- One half of a cage that grips an upturned micro servo and carries an ultrasonic sensor. Its partner closes from the left.
- Datum: the pan axis on the fixed base's top face; x aft, y right, z up, mm.
- Servo case: x -16.7 to 6.1, y ±6.1, z 7.5 to 30.2. Its ears run from x -21.4 to 10.9, z 11.8 to 14.3.
- The partner's two 2.2 tapping screws arrive at x -20 and 9.5, z 17.4.
- Sensor board: 45.5 wide and 20.5 high, centred at z 22.75. The chips on its back reach x -23.4. A 1.5 wire tie holds it.
- A tilt stage may be added later on a cross axis at x -25.5, z 38, driven by a servo horn on this side, beyond y 15.
- The head turns close over the base. There the servo's horn and its screws stand proud within 9 mm of the pan axis, and four screw heads, 2.4 high, beyond 15.5 mm. The base's nearest edge is 14.5 mm from the axis. A knock of 20 N, either way along y, can land at z 38, and must not load the servo's spline alone.
- 3,000 a year, indoors.

Slots, feet and an ear in one piece, and a knock to survive: I mould it in PA6.

A 2 mm wall lies against the servo's side. Two blocks reach in from it, with 2.7 mm slots for the 2.5 mm ears. They stop 0.2 mm short of the middle, so the screws squeeze the servo and not the plastic. The screws cut into 1.75 mm holes.

Two skids run down to 0.4 mm above the base. They turn freely, and bear when the head is knocked, which relieves the spline.

A sloping shelf steps out to an ear at y 15, 2.3 mm thick. The ear has a 2.8 mm hole for the tie, and a pad of the same thickness with a pocket for the tilt horn.

The wall is weakest just above the blocks. A knock outward at z 38 has a lever of 17.5 mm there, so 20 x 17.5 = 350 N mm acts on 29.4 x 2² / 6 = 19.6 mm³, which is 18 MPa on average and more beside the blocks. Inward, the servo's case backs the wall.

CAD program (CadQuery, mm):

```python
"""Right bracket."""

import math

import cadquery as cq

HORN_T = 1.5
HORN_SUNK = 1
SERVO_L, SERVO_W, SERVO_EARS, SERVO_EAR_T, SERVO_AXIS = 22.8, 12.2, 32.3, 2.5, 6.1  # micro servo, 9 g
SERVO_UP = 6.8
SERVO_COLLAR = 4
SPLINE_H = 3
SERVO_Z = HORN_T - HORN_SUNK + SPLINE_H + SERVO_COLLAR + SERVO_UP
CAGE_WALL, CAGE_FRONT, CAGE_BACK, CAGE_Z0, CAGE_Z1, CAGE_PLAY = 2, -23.4, 12.8, 9.8, 20.5, 0.1
CAGE_Y, CAGE_SLIT = SERVO_W / 2, 0.4  # the halves stay apart, so that their screws squeeze the servo
CAGE_SCREWS = [(-20, 17.4), (9.5, 17.4)]
SKID_X, SKID_Y, SKID_TOP, SKID_GAP = 8.5, 10.5, 13, 0.4  # two skids on each half just clear the base, and bear on it when the head is knocked
SHELF_BACK, SHELF_T = 6, 2
SHELF_TOP = [(CAGE_Y + CAGE_WALL, 24.5), (11, 24.8), (15, 26.6)]
EAR_Y, EAR_T, EAR_PEAK, EAR_PIVOT, EAR_R, EAR_EDGE = SHELF_TOP[-1][0], 2.3, (-11, 40.3), (-25.5, 38), 4.5, 0.5
TIE_HOLE = (-19.5, 30.5)
DRAFT = 0.6
SIDES = (-1, 1)


def across(y):
    """A workplane across the bracket at y; negative extrusions go outward, to +Y."""
    return cq.Workplane("XZ", origin=(0, y, 0))


def outline(y, points):
    """A closed outline through (x, z) points at y."""
    return cq.Wire.makePolygon([(x, y, z) for x, z in points], close=True)


def nose_arc(r):
    """Start, middle and end of the round nose about the ear's pivot."""
    angles = [math.radians(a) for a in (83, 83 + 187 / 2, 83 + 187)]
    return [(EAR_PIVOT[0] + r * math.cos(a), EAR_PIVOT[1] + r * math.sin(a)) for a in angles]


def shelf_section(k):
    """The shelf's corners at the k-th point of its top; it narrows and rises toward the ear, for draft."""
    y, top = SHELF_TOP[k]
    under, draft = SHELF_TOP[0][1] - SHELF_T + (y - SHELF_TOP[0][0]) * 0.16, (y - SHELF_TOP[0][0]) * 0.02
    return [(CAGE_FRONT + draft, top), (CAGE_FRONT + draft, under), (SHELF_BACK - draft, under), (SHELF_BACK - draft, top)]


def block_section(outside, case, way, inset):
    """The corners of a slotted block for a servo ear, with all its sides drawn in by inset."""
    tip = case + way * ((SERVO_EARS - SERVO_L) / 2 + inset)
    outside, case = outside - way * inset, case + way * inset
    z0, z1 = CAGE_Z0 + inset, CAGE_Z1 - inset
    slot = (SERVO_Z - SERVO_EAR_T - CAGE_PLAY - inset, SERVO_Z + CAGE_PLAY + inset)
    return [(outside, z0), (case, z0), (case, slot[0]), (tip, slot[0]), (tip, slot[1]), (case, slot[1]), (case, z1), (outside, z1)]


def bracket_half(screw_hole):
    """The right half: a wall beside the servo, two slotted blocks for its ears, two skids, a shelf and an ear."""
    half = (
        across(CAGE_Y)
        .polyline([(CAGE_FRONT, CAGE_Z0), (CAGE_BACK, CAGE_Z0), (CAGE_BACK, CAGE_Z1), (SHELF_BACK, CAGE_Z1), (SHELF_BACK, SHELF_TOP[0][1]), (CAGE_FRONT, SHELF_TOP[0][1])])
        .close()
        .extrude(-CAGE_WALL)
    )

    inset = (CAGE_Y - CAGE_SLIT / 2) * math.tan(math.radians(DRAFT))
    for outside, case, way in ((CAGE_FRONT, SERVO_AXIS - SERVO_L - CAGE_PLAY, -1), (CAGE_BACK, SERVO_AXIS + CAGE_PLAY, 1)):
        block = cq.Solid.makeLoft(
            [
                outline(CAGE_Y, block_section(outside, case, way, 0)),
                outline(CAGE_SLIT / 2, block_section(outside, case, way, inset)),
            ],
            True,
        )
        half = half.union(cq.Workplane(obj=block))

    skids = (
        cq.Workplane("ZX", origin=(0, CAGE_Y, 0))
        .pushPoints([((SKID_GAP + SKID_TOP) / 2, side * SKID_X) for side in SIDES])
        .rect(SKID_TOP - SKID_GAP, CAGE_WALL)
        .extrude(SKID_Y - CAGE_Y, taper=DRAFT)
    )
    half = half.union(skids)

    shelf = cq.Solid.makeLoft([outline(y, shelf_section(k)) for k, (y, z) in enumerate(SHELF_TOP)], True)
    y, z = SHELF_TOP[0][0], SHELF_TOP[0][1] - SHELF_T
    half = (
        half.union(cq.Workplane(obj=shelf))
        .edges(cq.selectors.BoxSelector((CAGE_FRONT, y - 0.01, z - 0.01), (SHELF_BACK, y + 0.01, z + 0.01)))
        .fillet(0.8)
    )

    nose, foot = nose_arc(EAR_R), shelf_section(2)
    ear = across(EAR_Y).moveTo(*nose[0]).threePointArc(nose[1], nose[2])
    for point in [(foot[0][0], nose[2][1]), *foot[1:], EAR_PEAK]:
        ear = ear.lineTo(*point)
    half = half.union(ear.close().extrude(-EAR_T))

    screws = across(0).pushPoints(CAGE_SCREWS).circle(screw_hole / 2).extrude(-EAR_Y - EAR_T)
    tie = across(0).pushPoints([TIE_HOLE]).circle(1.4).extrude(-EAR_Y - EAR_T)
    return half.cut(screws).cut(tie)


# pad with a pocket for a tilt servo's horn
nose = nose_arc(EAR_R - 0.1)
pocket = (
    cq.Workplane("XZ", origin=(EAR_PIVOT[0], EAR_Y + EAR_T, EAR_PIVOT[1]))
    .circle(3.3)
    .extrude(-EAR_T)
    .center(6, -0.6)
    .slot2D(12, 3.8)
    .extrude(-EAR_T)
)
pad = (
    across(EAR_Y + EAR_T)
    .moveTo(*nose[0])
    .threePointArc(nose[1], nose[2])
    .lineTo(EAR_PEAK[0] - 1, nose[2][1])
    .lineTo(EAR_PEAK[0] - 1, EAR_PEAK[1] - 0.2)
    .close()
    .extrude(-EAR_T)
    .faces(">Y")
    .edges()
    .fillet(EAR_EDGE)
    .cut(pocket)
)
bore = cq.Workplane("XZ", origin=(EAR_PIVOT[0], EAR_Y, EAR_PIVOT[1])).circle(2.4).extrude(EAR_T, both=True)

result = bracket_half(1.75).union(pad).cut(bore)
```
